- Job: closes the front end of a transfer platform's welded frame and carries a control box.
- Datum: x from the platform's centre line, heights from the floor with the platform floating on its air bearings.
- Deck underside at 335; bottom flange's top at 62; square corner posts begin at x = ±1,170. All are welded to it.
- Lengthwise webs, 10 thick, meet its back with their outer faces at x = ±242.5, and two more at x = ±700.
- The box has two steel flanges, 6 thick, each with three M10 bolts, at x = -255 and 825, heights 93.5, 198.5 and 303.5.
- Box: 40 kg, its middle 175 out and its front 290. A person of 100 kg may step on it.
- A foot with 5 t may stand on the deck above, where the supports behind leave up to 465 clear.
- Four cables, up to 10 thick, pass at x = 195, height 296, in a grommet for a 50 hole.
- Indoors. 20 a year.

This is a flat plate between four welded neighbours, so it is laser-cut from S355, 2,340 x 273, with every hole in the same cut.

The box's bolts settle the thickness. The left row lies 12.5 from the face of the web behind it, which leaves no room for a spanner on a nut. The holes are therefore tapped, and 10 mm of plate gives an M10 a thread as long as its diameter.

The load is small for that: the box's 40 kg at 175 out and a person's 100 kg on its front edge, 290 out, over 210 between the top and bottom bolts, pull the two top ones with 1.7 kN together. The 5 t foot, midway in a span of 465 with built-in ends, gives 49,000 x 465 / 8 over 10 x 273² / 6, or 23 MPa.

One 50 hole takes the cables' grommet. The rest stays plain, since each further opening would only cost cutting time.

CAD program (OpenSCAD, mm):

```openscad
// Front web, drawn flat as seen from the control box: x from the platform's centre line, y up from the floor, z from the web's back toward the box.

$fn = 96;

DECK_W = 2500;
DECK_Z = 350;
PLATE = 12;
WEB = 10;
DECK_T = 15;  // a 100 x 100 foot with 5 t on it gives 240 MPa between two webs
GAP = 50;  // under the frame, floating
UNDER = DECK_Z - DECK_T;
FOOT = GAP + PLATE;
POST = 80;
BOX_X = 285;
BRACKET_X = 485;
BRACKET_BOLT = 55;
BRACKET_BOLT_HOLE = 10;
BRACKET_ZS = [-105, 0, 105];
DUCT = [195, 296];  // where the cables leave the box for the frame
DUCT_HOLE = 50;
eps = 0.1;

module hole(d) {
    translate([0, 0, -eps])
        cylinder(d = d, h = WEB + 2 * eps);
}

module front_web() {
    difference() {
        translate([-(DECK_W / 2 - POST), FOOT, 0])
            cube([DECK_W - 2 * POST, UNDER - FOOT, WEB]);

        translate(DUCT)
            hole(DUCT_HOLE);

        for (side = [-1, 1], z = BRACKET_ZS)
            translate([BOX_X + side * (BRACKET_X + BRACKET_BOLT), (FOOT + UNDER) / 2 + z])
                hole(BRACKET_BOLT_HOLE);
    }
}

front_web();
```
